Design the strip that closes a ball return path from below, under one leg of a sliding table. Datum: the table's middle lengthwise, the stage's centreline, heights from its mounting face.

The strip's seat is at height 19.15, in a recess 1.15 mm deep. Along the table, x −30 to 30, the recess runs from y 22.8 to 29.2. In the plastic caps beyond, it continues to x ±35.5, is open inward as far as the leg's inner face at y 21, and has 1.5 mm corner radii outside. The balls, 2.5 mm, return at y 27.85; in the caps they turn in a half circle toward y 20.75, reaching x ±34.8.

M2 × 12 screws come down through the table at x ±12.5, y 25, their tips at height 15.6. The base's ledge passes underneath at height 13.5. The strip carries only the balls' weight. 600 a year.

The recess is only 1.15 mm deep, and a strip that filled it flush would give the M2 screws fewer than three threads. There is free height down to the ledge, so the strip is 2.66 mm thick and hangs below the leg. That gives over six threads and still leaves 3 mm above the ledge, or 2.1 mm under the screws' tips. No nuts are needed.

It is laser-cut from stainless 304 sheet, and its two threads are drilled and tapped in a jig.

The outline follows the recess with 0.25 mm of play, so it drops in without fitting. It is 70.5 mm long and 5.9 mm wide along the table. At each end it widens to 7.95 mm, reaching in to y 21, because the balls there swing inward through their half turn. The outer corners are rounded to 1.5 mm to match the caps.

The model, in CadQuery:

```python
"""Ball retainer. The origin is midway between its screws, on its underside: y 25 and height 16.49 in the stage."""

import cadquery as cq

GRID = 50  # across the stage, between the screw rows of its two retainers
RACE_Y = 20.75
TURN_R, WAY_W = 3.55, 2.7  # half turn in a cap, and width of the return way
RETURN_Y = RACE_Y + 2 * TURN_R
REBATE_Y0, REBATE_Y1 = 22.8, RETURN_Y + WAY_W / 2  # seat of a ball retainer
RETAINER_T, RETAINER_PLAY = 2.66, 0.25
TABLE_L = 60
LEG_Y = 21
RETAINER_PITCH = 25
CAP_REBATE_L, CAP_REBATE_R = 5.5, 1.5


def both_sides(half):
    """The corners of a symmetric outline, from those of its right half."""
    return [*half, *[(-u, v) for u, v in reversed(half)]]


def ball_retainer_outline():
    """About the line of its screws; its ends widen under the half turns."""
    inner, outer, tab = (y - GRID / 2 for y in (REBATE_Y0 + RETAINER_PLAY, REBATE_Y1 - RETAINER_PLAY, LEG_Y))
    root, end = TABLE_L / 2 + RETAINER_PLAY, TABLE_L / 2 + CAP_REBATE_L - RETAINER_PLAY
    return both_sides([(root, inner), (root, tab), (end, tab), (end, outer)])


result = (
    cq.Workplane("XY")
    .polyline(ball_retainer_outline())
    .close()
    .extrude(RETAINER_T)
    .edges("|Z and >Y")
    .fillet(CAP_REBATE_R)
    .faces(">Z")
    .workplane(origin=(0, 0, 0))
    .rarray(RETAINER_PITCH, 1, 2, 1)
    .hole(2)  # M2
)
```
